- Closes the underside of a small servo's case, over the motor's tail and the circuit board. 20,000 a year.
- Datum: middle of the joint with the shell above, z up, mm.
- Shell: 65 × 30 outside, corners R2.7; its mouth is 61.9 × 26.9. A gasket lies in the shell's face.
- Motor: 24.4 across at (17.5, 0), down to z −5; its tags reach −7.4.
- Board: underside at z 1.2. It is screwed down at x −28 and ends at x 6, where it needs steadying.
- Four screws at (±29.8, ±12.3), heads 4.2 × 2.3, drawn up to 180 N. The heads must seat at z −7.9; a 2.2 × 0.5 O-ring seals each shank.
- Rubber grommet through the −x end wall, centred at z −1.6: neck 5.9 × 3.2, 2.65 long; inner flange 7.8 × 4.6 × 1.2. The lead gets pulled.
- Room below: 14 mm. Must keep out hose water.

A shallow tray with a lip, pockets and seal seats is a plain two-plate moulding. PA6-GF30 bears the screw heads: 180 N on the 6.8 mm² left outside each O-ring gland is 26 MPa.

The tray is 9.8 mm deep with a 1.6 mm floor, which clears the motor's tags by 0.8 mm. Its side walls share their inner face with the lip, 2.55 mm in from the outside, and still pass the can by about 0.2 mm. Corner recesses, 1.9 deep, put the heads at z −7.9. The heads then stand 0.4 mm below the floor, so the case rests on them.

The lip enters the shell's mouth with 0.1 mm a side. Four small pips on it reach the board at z 1.2 and crush to fit.

The grommet's notch is 5.5 wide and 3 deep, so it squeezes the neck by 0.2 mm at both sides and below. A three-walled pocket behind it backs the flange.

The model, in CadQuery:

```python
"""Bottom cover."""

from math import radians, tan
import cadquery as cq

LENGTH, WIDTH, CORNER_R = 65, 30, 2.7
WALL = 1.6
DRAFT = 0.6
INSIDE_R = 0.5
NEST_PLAY = 0.05  # a side: the lip is this much inside the shell's wall, the shell's mouth is cut this much into it
BOTTOM_H = 9.8
CORNERS = [(x * (LENGTH / 2 - CORNER_R), y * (WIDTH / 2 - CORNER_R)) for x in (-1, 1) for y in (-1, 1)]
POST_D = 4.6
END_PLAY = 0.1
LIP_H, LIP_T, LIP_EDGE = 1.2, 0.9, 0.3
PIP_D, PIP_H, PIP_XS = 0.56, 0.3, (-9.9, 3)  # crush pips on the lip, which steady the board's free end
BOTTOM_EDGE_R = 1
RECESS, RECESS_H, RECESS_R = 5.9, 1.9, 2.2
FLOOR_T, CASE_HOLE_D = 1.6, 2.4
HEAD_GLAND_D = 3
HEAD_GLAND_H = 0.65
GROMMET_NECK, GROMMET_FLANGE, GROMMET_FLANGE_T, GROMMET_SQUEEZE = (5.9, 3.2), (7.8, 4.6), 1.2, 0.2
GROMMET_NECK_L = WALL + NEST_PLAY + LIP_T + 0.1
POCKET_WALL, POCKET_NOTCH = 1.4, (4.8, 3.2)  # a pocket in the bottom cover backs the flange, and has a notch for the lead


def level(z):
    return cq.Workplane("XY", origin=(0, 0, z))


def rounded_rect(length, width, r):
    return cq.Sketch().rect(length, width).vertices().fillet(r)


def rounded_squares(dx, dy, size, r):
    """Four rounded squares, dx and dy apart."""
    return cq.Sketch().rarray(dx, dy, 2, 2).rect(size, size).reset().vertices().fillet(r)


def outline(inset):
    """The case's plan, drawn in by inset."""
    return rounded_rect(LENGTH - 2 * inset, WIDTH - 2 * inset, CORNER_R - inset)


def discs(places, d, z=0):
    return level(z).pushPoints(places).circle(d / 2)


def cones(places, r_low, r_high, height, z):
    cone = cq.Solid.makeCone(r_low, r_high, height)
    return level(z).pushPoints(places).eachpoint(lambda loc: cone.moved(loc), True)


def hanging_boss(places, d, z_from, z_to):
    """Drafted bosses that are d across at z_from and grow toward their root at z_to, below."""
    height = z_from - z_to
    return cones(places, d / 2 + height * tan(radians(DRAFT)), d / 2, height, z_to)


def rib(x, length, width, z_from, z_to):
    """A drafted rib that starts at x and is that wide at z_to."""
    return level(z_to).center(x + length / 2, 0).rect(length, width).extrude(z_from - z_to, taper=DRAFT)


def screw_notches(d):
    """Notches round screws that stand too near the edge for a hole; they open toward the nearest walls."""
    reach = 2
    return rounded_squares(
        LENGTH - 2 * CORNER_R + reach, WIDTH - 2 * CORNER_R + reach, d + reach, d / 2 - 0.05
    )


def grommet_pocket():
    """Three walls on the bottom cover's floor, between which the grommet's flange slides down."""
    end, floor = WALL - LENGTH / 2, FLOOR_T - BOTTOM_H
    back, width = GROMMET_NECK_L - WALL + GROMMET_FLANGE_T + END_PLAY, GROMMET_FLANGE[0] + 4 * END_PLAY
    return (
        rib(end, back + POCKET_WALL, width + 2 * POCKET_WALL, 0, floor - INSIDE_R)
        .cut(rib(end, back, width, floor, 0))
        .cut(rib(end, back + 2 * POCKET_WALL, POCKET_NOTCH[0], -POCKET_NOTCH[1], 0))
        .edges(cq.selectors.BoxSelector((end + back - 0.1, -width, -0.1), (end + back + 0.1, width, 0.1)))
        .chamfer(0.5)
    )


def grommet_notch():
    """The notch in the bottom cover's end wall, which squeezes the grommet's neck."""
    half, floor = GROMMET_NECK[0] / 2 - GROMMET_SQUEEZE, GROMMET_SQUEEZE - GROMMET_NECK[1]
    shape = (
        cq.Sketch()
        .polygon([(-half, floor), (half, floor), (half + 0.08, LIP_H), (-half - 0.08, LIP_H), (-half, floor)])
        .vertices("<Y")
        .fillet(0.6)
    )
    return cq.Workplane("YZ", origin=(-LENGTH / 2, 0, 0)).placeSketch(shape).extrude(3, both=True)


inner, seat = WALL + NEST_PLAY + LIP_T, RECESS_H - BOTTOM_H

cover = level(0).placeSketch(outline(0)).extrude(-BOTTOM_H, taper=DRAFT)
cover = cover.faces("<Z").edges().fillet(BOTTOM_EDGE_R)

# Corner recesses for the screw heads
cover = cover.cut(
    level(-BOTTOM_H)
    .placeSketch(rounded_squares(LENGTH, WIDTH, 2 * RECESS, RECESS_R))
    .extrude(RECESS_H, taper=3)
)

# Lip that enters gasket and shell
lip = level(0).placeSketch(outline(WALL + NEST_PLAY)).extrude(LIP_H - PIP_H)
cover = cover.union(lip.faces(">Z").edges().chamfer(LIP_EDGE))

room = (
    level(LIP_H)
    .placeSketch(rounded_rect(LENGTH - 2 * inner, WIDTH - 2 * inner, 1))
    .extrude(FLOOR_T - BOTTOM_H - LIP_H, taper=DRAFT)
    .cut(hanging_boss(CORNERS, POST_D + 0.2, LIP_H, -BOTTOM_H))
    .cut(
        level(-BOTTOM_H)
        .placeSketch(rounded_squares(LENGTH, WIDTH, 2 * (RECESS + WALL), RECESS_R + WALL))
        .extrude(RECESS_H + WALL, taper=3)
    )
)
room = room.faces("<Z").edges().fillet(INSIDE_R)

pips = [(x, side * (WIDTH / 2 - inner + (LIP_T - LIP_EDGE) / 2)) for x in PIP_XS for side in (-1, 1)]
cover = (
    cover.cut(room)
    .union(grommet_pocket())
    .cut(discs(CORNERS, CASE_HOLE_D).extrude(seat))
    .cut(level(0).placeSketch(screw_notches(CASE_HOLE_D + 0.1)).extrude(LIP_H))
    .cut(discs(CORNERS, HEAD_GLAND_D, seat).extrude(HEAD_GLAND_H))
    .cut(grommet_notch())
    .union(cones(pips, PIP_D / 2, PIP_D / 4, PIP_H, LIP_H - PIP_H))
)

result = cover
```
